- Closes the service opening in the front of a robot's cast, painted base. A fitter takes it off with a hex key.
- Datum: centre of the recess floor; x across, z up, y forward.
- Recess in the base: 56 × 85 mm with 4.8 mm corners. Behind it is an opening of 40 × 56 mm.
- The base's front is round in plan, and the closed front should continue that surface. Its foremost line is upright, 10 mm in front of the floor; its radius grows from 51 mm at the recess's lower edge to 58 mm at the upper.
- Four M4 threads in the floor at x ±18, z ±36.3; cap heads 7 mm across and 4 mm high.
- No load but handling. Indoors, 5 to 40 °C.
- 3,000 a year.

A cover that follows a surface curved in plan and tapering in height suits a moulding, so I choose PC-ABS. At 54.4 × 83.4 mm it leaves 0.8 mm all round for the painted cast edge.

The middle would be 10 mm thick if it were solid, and would sink as it cools. I hollow it from behind to a 2.4 mm wall, with 1° of draft outside and 1.5° inside.

Each screw clamps a pad 3 mm thick in a pocket 9.2 mm wide. The pockets are open to the front, so a key reaches the heads and the mould needs no slides for them. They also run out through the upper and lower edges.

The model, in build123d:

```python
"""Hatch, drawn where it sits in the robot: z is up from the table and y points to the rear. The centre of the recess floor is at (0, -48.5, 62.8)."""

import math
from collections import namedtuple
from functools import cache
from build123d import *

FRONT = (0, -1, 0)
PITCH = {3: 0.5, 4: 0.7, 5: 0.8, 8: 1.25}  # ISO metric coarse
CLEAR = {3: 3.4, 4: 4.5, 5: 5.5, 8: 9}  # ISO 273 medium
EDGE_R = 2


def both_sides(*points, flip=1):
    """Each point and its mirror image; flip is the coordinate that changes sign."""
    return [tuple(side * v if k == flip else v for k, v in enumerate(p)) for p in points for side in (1, -1)]


def upright(y, points):
    return [(x, y, z) for x, z in points]


def slope(degrees):
    return math.tan(math.radians(degrees))


Holes = namedtuple("Holes", "at way d depth kind", defaults=["drill"])
BASE_FRONT = -58.5
BASE_REAR = 132.5
BASE_ROWS = [(-12, 50.1), (4, 50.3), (20, 50.7), (36, 51.7), (52, 53.2), (68, 54.8), (84, 56.4), (100, 57.8), (116, 58.5), (132, 58.5), (148, 58.5)]  # height, half width
HATCH_W = 54.4
HATCH_H = 83.4
HATCH_R = 4
HATCH_Z = 62.8
HATCH_Y = -48.5
HATCH_T = 3
HATCH_WALL, NOTCH_R = 2.4, 4.6
HATCH_SCREWS = both_sides((18, HATCH_Z + 36.3), (18, HATCH_Z - 36.3), flip=0)


def turned(*profile):
    """A solid of revolution about z, from (radius, z) corners."""
    return Solid.revolve(Face(Wire.make_polygon([(r, 0, z) for r, z in profile])), 360, Axis.Z)


def drill_size(holes):
    return round({"tap": holes.d - PITCH.get(holes.d, 0), "ream": holes.d - 0.2}.get(holes.kind.split()[0], holes.d), 1)


def drill_depth(holes):
    """How deep the drill's full diameter goes."""
    return holes.depth + {"tap": 1.6 * PITCH.get(holes.d, 0), "ream": 1}.get(holes.kind, 0)


def seats(holes, above=0):
    """A place on each hole's axis, so far above its mouth, with z pointing out."""
    return [Plane(Vector(p) - Vector(holes.way) * above, z_dir=-Vector(holes.way)).location for p in holes.at]


def drill(*patterns):
    """Cuts the holes from the part that is being built; blind ones end in the drill's point."""
    cutters = []
    for holes in patterns:
        r, core, deep = holes.d / 2, drill_size(holes) / 2, drill_depth(holes)
        end = [(0, -deep - core * slope(20))] if holes.kind in ("tap", "ream", "blind") else [(0, -deep)]
        pilot = [(core, -holes.depth), (core, -deep)] if deep > holes.depth else []
        cutter = turned((0, 0.01), (r, 0.01), (r, -holes.depth), *pilot, *end)
        cutters += [place * cutter for place in seats(holes)]
    add(cutters, mode=Mode.SUBTRACT)


def prism(outline, start, end, draft=0):
    """An outline, drawn out from one height to another, leaning in by the draft."""
    face = Pos(0, 0, start) * outline.face()
    if not draft:
        return Solid.extrude(face, (0, 0, end - start))
    return Solid.extrude_taper(face if face.normal_at().Z * (end - start) > 0 else -face, (0, 0, end - start), draft)


def outline(corners, radius=0):
    """A polygon with round corners; a corner may bring its own radius."""
    with BuildSketch(mode=Mode.PRIVATE) as sketch:
        Polygon(*[c[:2] for c in corners], align=None)
        for c in corners:
            if r := (c[2] if len(c) > 2 else radius):
                fillet(sketch.vertices().sort_by_distance((*c[:2], 0))[0], r)
    return sketch.face() if sketch.face().normal_at().Z > 0 else -sketch.face()


def oblong(x0, x1, y0, y1, radius=0):
    return outline([(x0, y0), (x1, y0), (x1, y1), (x0, y1)], radius)


def base_plan(half, inset=0, rear=BASE_REAR + 10):
    """Round at the front, straight at the sides."""
    r, y = half - inset, BASE_FRONT + half
    return Face(Wire([Edge.make_three_point_arc((-r, y), (0, y - r), (r, y)), *Wire.make_polygon([(r, y), (r, rear), (-r, rear), (-r, y)], close=False).edges()]))


@cache
def base_body(inset=0):
    return Solid.make_loft([Pos(0, 0, z) * base_plan(half, inset).outer_wire() for z, half in BASE_ROWS])


def hatch_plan(grow=0):
    return oblong(-HATCH_W / 2 - grow, HATCH_W / 2 + grow, HATCH_Z - HATCH_H / 2 - grow, HATCH_Z + HATCH_H / 2 + grow, HATCH_R + grow)


def hatch_notches(grow=0):
    """Open pockets for the screw heads."""
    r = NOTCH_R + grow
    return [oblong(x - r, x + r, *sorted((z - math.copysign(r, z - HATCH_Z), z + math.copysign(20, z - HATCH_Z))), r - 0.1) for x, z in HATCH_SCREWS]


(screw_x, screw_z), notch = HATCH_SCREWS[0], NOTCH_R + HATCH_WALL
half, top, neck, shoulder = HATCH_W / 2 - HATCH_WALL, HATCH_H / 2 - HATCH_WALL, screw_x - notch, screw_z - HATCH_Z - notch
quarter = [(half, shoulder), (neck, shoulder), (neck, top)]
upper = quarter + [(-x, z) for x, z in reversed(quarter)]
hollow = outline([(x, HATCH_Z + z) for x, z in upper + [(-x, -z) for x, z in upper]], EDGE_R)
with BuildPart() as hatch:
    add(Plane.XZ * prism(hatch_plan(), -HATCH_Y, -BASE_FRONT + 2, 1))
    add(base_body(), mode=Mode.INTERSECT)
    add((Plane.XZ * prism(hollow, -HATCH_Y - 0.1, -BASE_FRONT, 1.5)) & base_body(HATCH_WALL), mode=Mode.SUBTRACT)
    add([Plane.XZ * prism(notch, -HATCH_Y + HATCH_T, -BASE_FRONT + 1, -1) for notch in hatch_notches()], mode=Mode.SUBTRACT)
    drill(Holes(upright(HATCH_Y, HATCH_SCREWS), FRONT, CLEAR[4], HATCH_T))

result = hatch.part
```
